Please design the foot of a floor-mounted robot arm, 1,500 a year. Datum: floor z = 0, turning axis at the origin, x forward.

- Floor: three M16 on a 490 mm circle, one at +x. Guide sleeves of 35 mm reach 10 mm up into the foot round the rear two. Plinth 720 × 540 mm.
- A fixed hollow axle stands on top, its end at z 124: spigot 134.9 mm, bore 82 mm, twelve M10 threads on a 112 mm circle, screwed from below. An 18 mm cable trunk comes up through it from the rear.
- A 22 mm stop pin at x 200 pivots at z 70 on an 8 mm radial pin, 40 long, and tilts 15° each way sideways. It takes 6.8 kN at z 157.
- Inside: boards of 200 × 62 and 130 × 50 mm and a battery. At the rear: a 140 × 43 mm socket and two 32 mm ones.
- M6 screws hold a 356 × 144 mm lid, a 350 × 84 mm connector plate and, from below, a round 191 mm plate. An M16 × 1.5 calibration plug sits at x 5, y 220.
- The turning part hangs to z 135 within 108 mm radius, elsewhere to 157. At zero its zero pin stands over a mark at x -156, y 160.

Peak loads are 1,367 N m about the axis and 1.5 kN m tilting. Dusty hall, wiped wet.

The foot has to join three floor bolts to one axle and still be hollow for cables and boards. Ductile iron, sand-cast foot up, allows that: one core forms the connector box and cable way, and others the pockets between the ribs.

A cone carries the load from the axle out to the bolts. At 150 mm radius it is 11 mm thick, over 14 mm ribs at 0° and ±60°. The axle sits in a 135 mm pilot, 8 mm deep, on a 24 mm floor, so an M10 × 40 screw keeps 16 mm of thread. The bolt seats are milled 40 mm above the floor.

The stop pin's slot is 22.4 mm wide and 42.6 mm long at z 107, so the iron stops the pin at 15°. The pivot takes the lever's other end, 6.8 kN × 50 / 37 = 9.2 kN. The slot's floor is at z 54. Without an outlet, water and dust would gather there round the pin and could jam it, so a 6 mm drain hole at z 56 is drilled into the slot from the front bolt's pocket, below the pivot. It cuts 1 mm into the floor, so the water runs off, and dry dust can be blown out through it. At the rear the box rises to z 147 and its connector face slopes at 45°, where plugs can be reached. Both openings have flat milled rims for gaskets.

The model, in build123d:

```python
"""Base."""

import math
from collections import namedtuple
from functools import cache
from build123d import *

Profile = namedtuple("Profile", "start outside inside edge", defaults=((), 0.5))
Holes = namedtuple("Holes", "name places steps thread fits clear blind", defaults=(0, (), 0, False))
FLIP = Rot(180, 0, 0)
PITCH = {3: 0.5, 4: 0.7, 5: 0.8, 6: 1, 8: 1.25, 10: 1.5, 12: 1.5, 16: 1.5}  # M12 and M16 are fine threads, for plugs; the floor bolts are coarse


def level(z):
    return Plane.XY.offset(z)


def side(y):
    """Seen from the robot's right: u is x, v is z, and the normal is -y."""
    return Plane.XZ.offset(-y)


def across(x):
    return Plane.YZ.offset(x)


def spots(plane, points=((0, 0),), flip=False):
    return [plane.location * Pos(u, v) * (FLIP if flip else Pos()) for u, v in points]


def polar(radius, angle, centre=(0, 0)):
    return centre[0] + radius * math.cos(math.radians(angle)), centre[1] + radius * math.sin(math.radians(angle))


def ring_of(diameter, count, first=0, centre=(0, 0)):
    return [polar(diameter / 2, first + 360 * k / count, centre) for k in range(count)]


def corners(du, dv, centre=(0, 0)):
    return [(centre[0] + i * du / 2, centre[1] + j * dv / 2) for i, j in ((1, -1), (1, 1), (-1, 1), (-1, -1))]


def oblong(u0, u1, v0, v1, r):
    return [(u1 - r, v0 + r, r), (u1 - r, v1 - r, r), (u0 + r, v1 - r, r), (u0 + r, v0 + r, r)]


def panel(size, radius):
    return oblong(-size[0] / 2, size[0] / 2, -size[1] / 2, size[1] / 2, radius)


def tapped(name, places, size, depth, through=False):
    """A blind thread is drilled three pitches deeper."""
    steps = [(size, depth)] if through else [(size, depth), (size - PITCH[size], depth + 3 * PITCH[size])]
    return Holes(name, places, steps, thread=size, blind=not through)


DRAFT = math.tan(math.radians(1.5))
SLIP = 0.04
SPIGOT = 0.1
P6 = 0.045
LEAD_IN, LEAD_ANGLE = 0.6, 30  # on the radius of a bore's mouth
AXLE_1 = Profile(124, [(135 - SPIGOT, 132), (135, 154), (140 + P6, 187), (154, 214), (170, 226), (120 - SLIP, 268), (110 + P6, 293), (105, 309)], [(82, 309)], 1)
AXLE_1_BOLTS = ring_of(112, 12, 15)
BASE_HALF, BASE_REAR, BASE_TOP, WING_TOP, BOX_TOP, BASE_LEAN = 242, -370, 96, 128, 147, 1 / 16
BASE_FRONT = [(8, 0, BASE_HALF), (-190, BASE_HALF - 20, 20), (-190, 20 - BASE_HALF, 20)]
BASE_WINGS = oblong(BASE_REAR, -156, -BASE_HALF, BASE_HALF, 18)
BASE_BOX = oblong(BASE_REAR - 1, -152, -186, 186, 14)
WING_SLOPE = [(-266, 130), (-380, 130), (-380, 24), (-356, 26), (-354, 36)]
BASE_CONE = [(0, 85), (200, 85), (200, 90), (150, 97), (112, 108), (86, 127), (84, 132), (0, 132)]
BASE_VAULT = [(90, -1), (229, -1), (223, 79), (150, 86), (93, 99)]  # under the cone
BASE_RIBS, BASE_RIB = (0, 60, -60), 14
FLOOR_BOLTS, FLOOR_SEAT = ring_of(490, 3), 40  # three M16
STOP_PIN_AT, STOP_BOSS_TOP, STOP_PIN_SIZE = (200, 0), 107, 22
STOP_PIVOT, STOP_TILT, STOP_FLOOR = 70, 15, 54
STOP_REACH = (STOP_BOSS_TOP - STOP_PIVOT) * math.tan(math.radians(STOP_TILT)) + STOP_PIN_SIZE / 2 / math.cos(math.radians(STOP_TILT))
STOP_SLOT = [(STOP_PIN_AT[0], s * (STOP_REACH - 11.2), 11.2) for s in (-1, 1)]
SYNC_MARK_AT, WING_HOLES = (-156, 160), [(-240, -205), (-190, -205)]
SLOPE = Plane((-305, 0, BOX_TOP), x_dir=(0, -1, 0), z_dir=(-1, 0, 1))  # the connector face, from its upper edge
SLOPE = Plane(SLOPE.location * Pos(0, -45))
LID = Plane((-231, 0, BOX_TOP), x_dir=(0, -1, 0), z_dir=(0, 0, 1))
LID_WINDOW = (316, 108)
PANEL_WINDOW = (306, 54)
LID_SCREWS = [*corners(338, 124), *corners(170, 126), (0, 63), (0, -63)]
PANEL_SCREWS = [*corners(328, 56), *corners(198, 69), *corners(66, 69)]
BOTTOM_SCREWS = ring_of(172, 4, 45)
SHELF = Plane((-231, 0, 25), x_dir=(0, -1, 0), z_dir=(0, 0, 1))  # the board plate's seat
SHELF_SCREWS = [(-132, 0), (132, 0)]
SYNC_PLUG_AT = (5, 220)
BASE_HOLES = [
    Holes("floor bolts", spots(level(0), FLOOR_BOLTS, True), [(18.5, FLOOR_SEAT + 2)]),
    Holes("floor bolt seats", spots(level(FLOOR_SEAT), FLOOR_BOLTS), [(38, 0)], clear=3),
    Holes("guide sleeves", spots(level(0), FLOOR_BOLTS[1:], True), [(35, 10)], fits=(35,)),
    Holes("axle pilot", spots(level(132)), [(135, 8), (82, 32)], fits=(135,)),
    Holes("screw seat", spots(level(100), flip=True), [(136, 0)], clear=3),
    Holes("axle screws", spots(level(AXLE_1.start), AXLE_1_BOLTS), [(11, 27)]),
    Holes("plate recess", spots(level(0), flip=True), [(192, 7)]),
    tapped("plate screws", spots(level(7), BOTTOM_SCREWS, True), 6, 12),
    Holes("stop pivot", spots(across(STOP_PIN_AT[0] + 23), [(0, STOP_PIVOT)]), [(8, 44)], blind=True),
    Holes("stop slot drain", spots(across(STOP_PIN_AT[0] + 23), [(0, STOP_FLOOR + 2)]), [(6, 20)]),  # cuts 1 into the slot's floor
    tapped("wing holes", spots(level(WING_TOP), WING_HOLES), 5, 6),
    tapped("calibration plug", spots(level(BASE_TOP + 2), [SYNC_PLUG_AT]), 16, 13),
    tapped("cover screws", spots(LID, LID_SCREWS), 6, 10),
    tapped("panel screws", spots(SLOPE, PANEL_SCREWS), 6, 10),
    tapped("shelf screws", spots(SHELF, SHELF_SCREWS), 6, 12)]


def rim(circles, grow=0):
    """The wire round an outline, grown outward."""
    circles = [(u, v, r + grow) for u, v, r in circles]
    if len(circles) == 1:
        return Wire.make_circle(circles[0][2], Plane(circles[0][:2]))
    pairs = list(zip(circles, circles[1:] + circles[:1]))
    normals = [math.degrees(math.atan2(b[1] - a[1], b[0] - a[0]) - math.acos((a[2] - b[2]) / math.dist(a[:2], b[:2]))) for a, b in pairs]
    edges = []
    for (a, b), before, after in zip(pairs, normals[-1:] + normals, normals):
        sweep = (after - before) % 360 if a[2] > 0 else -((before - after) % 360)
        edges.append(Edge.make_three_point_arc(*(polar(a[2], before + sweep * t, a) for t in (0, 0.5, 1))))
        edges.append(Edge.make_line(polar(a[2], after, a), polar(b[2], after, b)))
    return Wire(edges)


def mound(plane, outline, *levels):
    """A cast body through levels (height, growth, edge radius, another outline); the last two may be left off."""
    with BuildPart() as body:
        add(Solid.make_loft([plane(row[0]).location * rim(row[3] if len(row) > 3 else outline, row[1]) for row in levels], ruled=True))
        for height, _, radius, *_ in (row for row in levels if len(row) > 2 and row[2]):
            fillet([e for e in body.edges() if all(abs(plane(height).to_local_coords(e @ t).Z) < 1e-4 for t in (0, 0.5))], radius)
    return body.part.solid()


def drafted(plane, outline, foot, top, radius=0, grow=0):
    return mound(plane, outline, (foot, grow), (top, grow - abs(top - foot) * DRAFT, radius))


def prism(plane, outline, foot, top, grow=0):
    return Solid.extrude(Face(plane(foot).location * rim(outline, grow)), plane(top).origin - plane(foot).origin)


def spun(points):
    """A section (radius, height) revolved about z."""
    points = [p for p, q in zip(points, points[1:] + points[:1]) if math.dist(p, q) > 1e-6]
    return Solid.revolve(Face(Wire.make_polygon([(r, 0, z) for r, z in points])), 360, Axis.Z)


def cut(*solids):
    add(list(solids), mode=Mode.SUBTRACT)


def lead_ins(holes):
    """The width of the chamfer at the mouth of each step; a dowel has its own."""
    sizes = [math.inf, *(diameter for diameter, _ in holes.steps)]
    return [min(LEAD_IN, (above - size) / 2) if size in holes.fits and size > 8 else 0 for above, size in zip(sizes, sizes[1:])]


def hole_shape(holes):
    points, top = [(0, holes.clear)], holes.clear
    for (diameter, depth), lead in zip(holes.steps, lead_ins(holes)):
        points += [(diameter / 2 + lead, top), (diameter / 2, top - lead / math.tan(math.radians(LEAD_ANGLE))), (diameter / 2, -depth)]
        top = -depth
    return spun(points + [(0, top - holes.blind * diameter / 2 * math.tan(math.radians(20)))])


def drill(*table):
    if table:
        cut(*(place * shape for holes in table for shape in [hole_shape(holes)] for place in holes.places))


def machined(body, rooms, holes):
    with BuildPart() as piece:
        add(body)
        if rooms:
            cut(*rooms.solids())
        drill(*holes)
    return piece.part


def bolt_pockets():
    (front, _), (x, y), _ = FLOOR_BOLTS
    return [oblong(front - 22, front + 60, -36, 36, 14), oblong(x - 39, x + 39, y - 32, y + 70, 14), oblong(x - 39, x + 39, -y - 70, 32 - y, 14)]


@cache
def base_body():
    with BuildPart() as body:
        add(mound(level, BASE_FRONT, (0, 0), (BASE_TOP, -BASE_TOP * BASE_LEAN, 10)))
        add(mound(level, BASE_WINGS, (0, 0), (WING_TOP, -WING_TOP * BASE_LEAN, 7)))
        with BuildSketch(Plane.XZ):
            Polygon(*WING_SLOPE, align=None)
        extrude(amount=BASE_HALF + 1, both=True, mode=Mode.SUBTRACT)
        cut(mound(level, [(0, 0, 202)], (90, 0), (BASE_TOP + 1, 11)) - prism(level, BASE_WINGS, 0, WING_TOP, 1))  # the gutter inside the rim
        add(spun(BASE_CONE))
        add(drafted(level, BASE_BOX, 0, BOX_TOP).split(SLOPE, Keep.BOTTOM))
        cut(*(mound(level, pocket, (FLOOR_SEAT + 2, 0, 2), (BOX_TOP + 1, 4)) for pocket in bolt_pockets()))
        add(drafted(level, [(268, -8, 10), (268, 8, 10), (235, 25, 10), (235, -25, 10)], 0, FLOOR_SEAT + 2))  # front lug
        add(drafted(level, STOP_SLOT, 85, STOP_BOSS_TOP, 2, 8))
        add(drafted(level, [(*SYNC_MARK_AT, 12)], 85, BOX_TOP - 4, 2))  # zero mark of axis 1
        add(drafted(level, [(*SYNC_PLUG_AT, 14)], 85, BASE_TOP + 2))
    return body.part


@cache
def base_rooms():
    """Pockets between ribs, the cable way and the connector box"""
    with BuildPart() as rooms:
        add(spun(BASE_VAULT))
        cut(prism(level, oblong(-300, -162, -300, 300, 5), -5, 120), prism(across, oblong(-56, 56, 11, 120, 10), -200, 0))
        cut(*(prism(level, pocket, -5, 120, 13) for pocket in bolt_pockets()[1:]))
        with Locations(*(Rot(0, 0, angle) for angle in BASE_RIBS)):
            Box(250, BASE_RIB, 250, align=(Align.MIN, Align.CENTER, Align.CENTER), mode=Mode.SUBTRACT)
        cut(prism(level, [(STOP_PIN_AT[0], 0, 30), (250, 0, 56)], -5, 120), prism(level, [(*SYNC_PLUG_AT, 18)], -5, 120), prism(level, [(0, 0, 102)], -5, 26))
        add(drafted(level, [(0, 0, 77)], -1, 97, 6))
        add(prism(across, oblong(-45, 45, 22, 82, 12), -190, -40))
        add(drafted(level, oblong(-356, -174, -166, 166, 14), 11, 129).split(SLOPE.offset(-18), Keep.BOTTOM))
        add(prism(side, [(-186, 21, 10), (-186, 104, 10), (-260, 104, 10), (-335, 21, 10)], -222, 222))
        add(prism(LID.offset, panel(LID_WINDOW, 12), -25, 1))
        add(prism(SLOPE.offset, panel(PANEL_WINDOW, 10), -25, 1))
        cut(*(prism(SHELF.offset, [(*at, 11)], -40, 0) for at in SHELF_SCREWS))
    return rooms.part


with BuildPart() as base:
    add(machined(base_body(), base_rooms(), BASE_HOLES))
    cut(prism(level, STOP_SLOT, STOP_FLOOR, STOP_BOSS_TOP))

result = base.part
```
